- A thin toothed disc that carries silicon wafers round between two lapping plates. Five run together and must take at least 18 wafers; 300 discs a year.
- Customers' gauges and tooling fix the edge and thickness: 108 teeth, 12 diametral pitch, 20°, 0.3 mm thick.
- It meshes with a sun gear of 97 teeth and a ring gear of 313, its centre 217 mm from the plates' axis.
- The plates' track runs from radius 115 to 319 mm. The wafers must pass a few millimetres over both edges, so that no ridge is left.
- Wafer: 76.2 mm across, 0.38 mm thick, free to spin.
- A 25.4 mm blank in the middle is gauged for thickness.
- Load: 1,420 N on at least 18 wafers with friction of 0.6, so up to 47 N of drag on each face of a wafer, in opposite directions.
- Alumina slurry, pH 8 to 10, arrives from above and must also reach the lower plate.

Eighteen wafers in five discs means four in each, which gives 20.

Their pockets lie 68 mm from the centre. The wafers then sweep radii from 217 - 68 - 38.1 = 110.9 to 323.1 mm, and run 4 mm over both edges of the track. The pockets are 76.8 mm, which leaves 0.6 mm for the wafer to drop in and spin. Outside each pocket 5.2 mm of steel remains to the roots of the teeth.

A hole of 25.7 mm in the middle takes the gauged blank. Four holes of 20 mm between the pockets let slurry through to the lower plate; they keep nearly 13 mm from the pockets.

At 0.3 mm the disc is 0.08 mm thinner than the wafer, so the plates press on the work and not on the carrier.

So thin a disc gets bent in handling, and spring steel comes back flat. I have it laser-cut from strip that is already hardened, because hardening it afterwards would warp it. It is then blued.

The model, in CadQuery:

```python
"""Carrier."""

import math
import cadquery as cq

LAP_MODULE = 25.4 / 12
CARRIER_TEETH = 108
CARRIER_T = 0.3
POCKETS = 4
POCKET_R = 68
POCKET_PLAY = 0.6
SLURRY_HOLE_R = 86
SLURRY_HOLE_D = 20
WAFER_D = 76.2
MONITOR_D = 25.4
BACKLASH, ROOT_ROUND = 0.07, 0.1  # shares of the module: each tooth is thinned by one, and its root is rounded as high as the other


def polar(r, angle):
    return r * math.cos(math.radians(angle)), r * math.sin(math.radians(angle))


def teeth(module, count):
    """Involute teeth of 20 degrees with rounded roots and one tooth on +x."""
    pressure, pitch, rounding = math.radians(20), module * count / 2, ROOT_ROUND * module
    base, backlash = pitch * math.cos(pressure), module * BACKLASH
    inner, outer = pitch - module * 1.25, pitch + module
    flank = (inner + rounding, pitch, outer)

    def half(r):
        roll = math.acos(min(1, base / r))
        return math.degrees((math.pi * module / 2 - backlash) / (2 * pitch) + math.tan(pressure) - pressure - math.tan(roll) + roll)

    step = 360 / count
    outline = cq.Workplane("XY").moveTo(*polar(flank[0], -half(flank[0])))
    for k in range(count):
        rise, fall, following = ([polar(r, n * step + side * half(r)) for r in flank] for n, side in ((k, -1), (k, 1), (k + 1, -1)))
        outline = (
            outline.threePointArc(rise[1], rise[2])
            .threePointArc(polar(outer, k * step), fall[2])
            .threePointArc(fall[1], fall[0])
            .threePointArc(polar(inner, (k + 0.5) * step), following[0])
        )
    return outline.close()


result = (
    teeth(LAP_MODULE, CARRIER_TEETH)
    .extrude(CARRIER_T)
    .polarArray(POCKET_R, 0, 360, POCKETS)
    .circle((WAFER_D + POCKET_PLAY) / 2)
    .cutBlind(CARRIER_T)
    .pushPoints([(0, 0)])
    .circle((MONITOR_D + 0.3) / 2)  # for a thickness monitor
    .cutBlind(CARRIER_T)
    .polarArray(SLURRY_HOLE_R, 180 / POCKETS, 360, POCKETS)
    .circle(SLURRY_HOLE_D / 2)  # slurry passes to the lower plate
    .cutBlind(CARRIER_T)
)
```
